- Middle rotor of a two-stage planetary gear motor: the first stage's planets turn it, and it drives the second stage's planets.
- Datum: the rear face of the output rotor; distances run towards the motor.
- Second-stage planets: PA6, 15 teeth, module 0.5, profile shift −0.35, from 0.15 to 3.15 mm, on a 6 mm radius.
- First-stage planets: PA6, bores 3.1 mm, three at 120° on a 6 mm radius, from 4.75 to 7.75 mm.
- Motor shaft: steel, 2.0 mm, with a flat 0.5 mm deep from 7.75 mm to its end at 0.55 mm. It turns 5.3 times as fast as this rotor and can support it.
- Room: 18.8 mm across inside the ring's teeth; the gear case's floor is at 8.15 mm.
- Torque 0.019 N m at stall; about 1,100 rpm at most, dry.
- Yearly quantity 60,000, two in each robot.

Only 1.6 mm separates the two sets of planets. The flange is therefore 1.3 mm thick and 16.4 mm across, with 0.15 mm of play on each side.

At a centre distance of 6 mm, 15-tooth planets call for a 9-tooth sun. It is moulded in one piece with the flange. A profile shift of +0.35 matches the planets and thickens its small teeth at the root. At stall each of three meshes takes 19 / (2.25 × 3) = 2.8 N.

A 2.2 mm bore right through lets the rotor run on the motor's shaft, which reaches almost to the sun's front end. That leaves 0.7 mm under the teeth. A chamfer at the flange helps the shaft in. The shaft's flat leaves two thirds of its round for the rotor to run on.

Three pins, 2.9 mm across and 3 mm long, carry the first-stage planets with 0.2 mm of play. Acetal slides well on the steel shaft and on PA6.

CAD program (build123d, mm):

```python
"""Sun carrier. The first stage's carrier with the second stage's sun; it runs on the end of the motor's shaft.

z = 0 is the gear motor's front face; the brief's datum lies at z = -10.25, and the motor toward -Z."""

import math
from build123d import *

PLAY = 0.1  # all round the shaft; also how far the cutting shapes overrun
BEAM_T = 7.8
PRESSURE_ANGLE, BACKLASH = 20, 0.15  # backlash of a pair, in modules
MOTOR_L = 52
COVER_T = 1
LEAD_IN = 0.3
RING_FRONT = -BEAM_T - COVER_T
FINE_MODULE = 0.5
SUN_TEETH = 9
PLANET_TEETH = 15
FINE_SHIFT = 0.35
SUN_D = 5.6
PLANETS = 3
PLANET_T = 3
PLANET_PIN = 2.9
PLANET_AT = FINE_MODULE * (SUN_TEETH + PLANET_TEETH) / 2
CARRIER_D, CARRIER_T, END_PLAY = 16.4, 1.3, 0.15
OUTPUT_FACE = RING_FRONT - END_PLAY - CARRIER_T  # where each carrier's pins begin
CARRIER_FACE = OUTPUT_FACE - PLANET_T - 2 * END_PLAY - CARRIER_T
SHAFT_D = 2
UP = (Align.CENTER, Align.CENTER, Align.MIN)
DOWN = (Align.CENTER, Align.CENTER, Align.MAX)


def turned(*profile):
    """A solid of revolution about Z from (radius, z) points."""
    with BuildPart() as body:
        with BuildSketch(Plane.XZ):
            Polygon(*profile, align=None)
        revolve(axis=Axis.Z)
    return body.part


def lead_in(d):
    """The chamfer of a hole, d across, that runs down from z = 0."""
    return turned((0, 0), (d / 2 + LEAD_IN, 0), (d / 2 - PLAY, -LEAD_IN - PLAY), (0, -LEAD_IN - PLAY))


def toothed(teeth, module, shift, tip_d, root_d=None, thin=BACKLASH / 2):
    """Outline of an involute gear with a tooth on +X."""
    alpha, pitch_r = math.radians(PRESSURE_ANGLE), module * teeth / 2
    base_r, root_r = pitch_r * math.cos(alpha), root_d / 2 if root_d else pitch_r - module * (1.25 - shift)
    half = (math.pi / 2 + 2 * shift * math.tan(alpha) - thin) / teeth + math.tan(alpha) - alpha

    def flank(r, side):
        roll = math.acos(min(base_r / r, 1))
        angle = side * (half - math.tan(roll) + roll)
        return r * math.cos(angle), r * math.sin(angle)

    start = max(base_r, root_r)
    radii = (start, 0.55 * start + 0.45 * tip_d / 2, tip_d / 2)
    with BuildSketch() as tooth:
        with BuildLine():
            for side in (-1, 1):
                ThreePointArc(*[flank(r, side) for r in radii])
            Polyline(flank(start, -1), (0, 0), flank(start, 1))
            Line(flank(tip_d / 2, -1), flank(tip_d / 2, 1))
        make_face()
    with BuildSketch() as outline:
        Circle(root_r + 0.002)
        with PolarLocations(0, teeth):
            add(tooth.sketch)
    return outline.sketch


def carrier_plate(face):
    with BuildPart() as plate:
        with Locations((0, 0, face)):
            Cylinder(CARRIER_D / 2, CARRIER_T, align=UP)
            with PolarLocations(PLANET_AT, PLANETS):
                Cylinder(PLANET_PIN / 2, PLANET_T, align=DOWN)
        chamfer(plate.edges().group_by(Axis.Z)[0], LEAD_IN)
    return plate.part


def fine_gear(teeth, shift, tip_d, width):
    """A gear from z = 0 down, its teeth bevelled at both ends so that they find their mesh."""
    r, bevel = tip_d / 2 + PLAY, 2 * LEAD_IN
    with BuildPart() as gear:
        extrude(toothed(teeth, FINE_MODULE, shift, tip_d), amount=-width)
        add(turned((0, 0), (r - bevel, 0), (r, -LEAD_IN), (r, LEAD_IN - width), (r - bevel, -width), (0, -width)), mode=Mode.INTERSECT)
    return gear.part


with BuildPart() as carrier:
    add(carrier_plate(CARRIER_FACE))
    with Locations((0, 0, OUTPUT_FACE - END_PLAY)):
        add(fine_gear(SUN_TEETH, FINE_SHIFT, SUN_D, PLANET_T + CARRIER_T / 2))
    Cylinder(SHAFT_D / 2 + PLAY, 2 * MOTOR_L, mode=Mode.SUBTRACT)
    with Locations((0, 0, CARRIER_FACE)):
        add(lead_in(SHAFT_D + 2 * PLAY), rotation=(180, 0, 0), mode=Mode.SUBTRACT)

result = carrier.part
```
